One part, repeated end to end, is to form the air-driven muscle on the back of each digit of an exercise glove. Copies must join airtight at a pitch of 16 mm.

Rings with a bore of 13.3 mm, widening to 13.45 mm at their mouths, hold the joints. They are 8.5 mm long, so 7.5 mm is free between them; your part may rest lightly on their faces. End caps have tapered sockets: 11.3 to 11.7 mm at the root and 13.05 to 13.2 mm at the tip. They are 7.1 and 7.9 mm deep. A rigid ridge inside clamps your part there, 10.5 mm across at the root and 12.1 mm at the tip.

The cloth hinge lies 14 mm below the air axis. A part turns up to 37 degrees about it and should still give 0.15 N m there at 105 kPa. Air ranges from -55 to 150 kPa. Keep it under 22 mm across when inflated. Volume: 990,000 a year.

A turn of 37 degrees about a hinge 14 mm below the axis lengthens the top of the part by about 15 mm, starting from 7. Rubber should unfold that far, not stretch. Four folds, 19 mm across and 12.4 mm at the roots, hold eight flanks of 3.3 mm, or 26 mm of wall.

On a mean diameter of 15 mm, 105 kPa gives 0.26 N m. The rubber's stiffness leaves an estimated 0.17 N m at full bend, to be tested. Flanks are 0.6 mm thick, and the round crests and roots 0.7 mm.

The material is silicone of 80 Shore A, pressed round a ribbed core. To come off, the 10.1 mm spigot bore stretches over 17.6 mm ribs, by three quarters, so the rubber must be elastic.

A tapered spigot enters the collar of the copy before it by 6 mm, with 0.05 mm for silicone adhesive. Spigot and collar also suit the two end sockets, so one mould serves every position.

The part in CadQuery (millimetres):

```python
"""Bellows. Four thin, deep folds, moulded nearly shut. Each spigot is bonded 6 mm deep in the collar before it, so that a digit's bellows become one tube, on which the rings only ride."""

import cadquery as cq

PITCH = 16
FOLDS, FOLD_PITCH, CREST_D = 4, 2, 19
ROOT_BORE, FLANK_T, TURN_T = 11, 0.6, 0.7  # the wall of a fold's flanks, and of its round crest and root
COLLAR_END, COLLAR_D, COLLAR_TAPER, COLLAR_R = 11.4, 13.3, 0.15, 0.3  # from the middle of the folds; it ends inside the next ring, 0.85 mm short of the far face
SPIGOT_END, SPIGOT_D, SPIGOT_TAPER, SPIGOT_BORE = 10.6, 11.8, 0.4, 10.1  # it goes into the collar of the bellows before
BOND = 0.05  # of silicone adhesive between them
FOLDS_END = (FOLDS - 0.5) * FOLD_PITCH / 2 + FLANK_T / 2


def folded(crest_d, root_d, width, spigot, collar, blend):
    """What lies within one face of the bellows' wall: ribs of that width, round at crest and root, between two ends, each (x, diameter there, diameter at the folds)."""
    crests = [(k - (FOLDS - 1) / 2) * FOLD_PITCH for k in range(FOLDS)]
    end = crests[-1] + width / 2
    crest_y = (crest_d - width) / 2  # where the flanks turn into the round crests and roots
    root_y = (root_d + FOLD_PITCH - width) / 2

    section = (
        cq.Workplane("XY")
        .moveTo(spigot[0], 0)
        .lineTo(spigot[0], spigot[1] / 2)
        .lineTo(-end, spigot[2] / 2)
    )
    for k, x in enumerate(crests):
        if k > 0:
            section = section.lineTo(x - FOLD_PITCH + width / 2, root_y).threePointArc(
                (x - FOLD_PITCH / 2, root_d / 2), (x - width / 2, root_y)
            )
        section = section.lineTo(x - width / 2, crest_y).threePointArc(
            (x, crest_d / 2), (x + width / 2, crest_y)
        )
    solid = (
        section.lineTo(end, collar[2] / 2)
        .lineTo(collar[0], collar[1] / 2)
        .lineTo(collar[0], 0)
        .close()
        .revolve(360, (0, 0, 0), (1, 0, 0))
    )

    def at_neck(edge):
        return (
            edge.geomType() == "CIRCLE"
            and abs(abs(edge.Center().x) - end) < 0.01
            and edge.radius() < (crest_d + root_d) / 4
        )

    return solid.edges().filter(at_neck).fillet(blend)


def collar_bore(x):
    """The collar's inside follows the taper of the next spigot."""
    return SPIGOT_D - SPIGOT_TAPER * (PITCH - x - FOLDS_END) / (SPIGOT_END - FOLDS_END) + 2 * BOND


def bellows_room():
    spigot, collar = (-SPIGOT_END, SPIGOT_BORE, SPIGOT_BORE), (COLLAR_END, collar_bore(COLLAR_END), collar_bore(FOLDS_END - FLANK_T))
    return folded(CREST_D - 2 * TURN_T, ROOT_BORE, FOLD_PITCH / 2 - FLANK_T, spigot, collar, COLLAR_R + TURN_T)


spigot, collar = (-SPIGOT_END, SPIGOT_D - SPIGOT_TAPER, SPIGOT_D), (COLLAR_END, COLLAR_D - COLLAR_TAPER, COLLAR_D)
outside, room = folded(CREST_D, ROOT_BORE + 2 * TURN_T, FOLD_PITCH / 2 + FLANK_T, spigot, collar, COLLAR_R), bellows_room()

result = outside.cut(room)
```
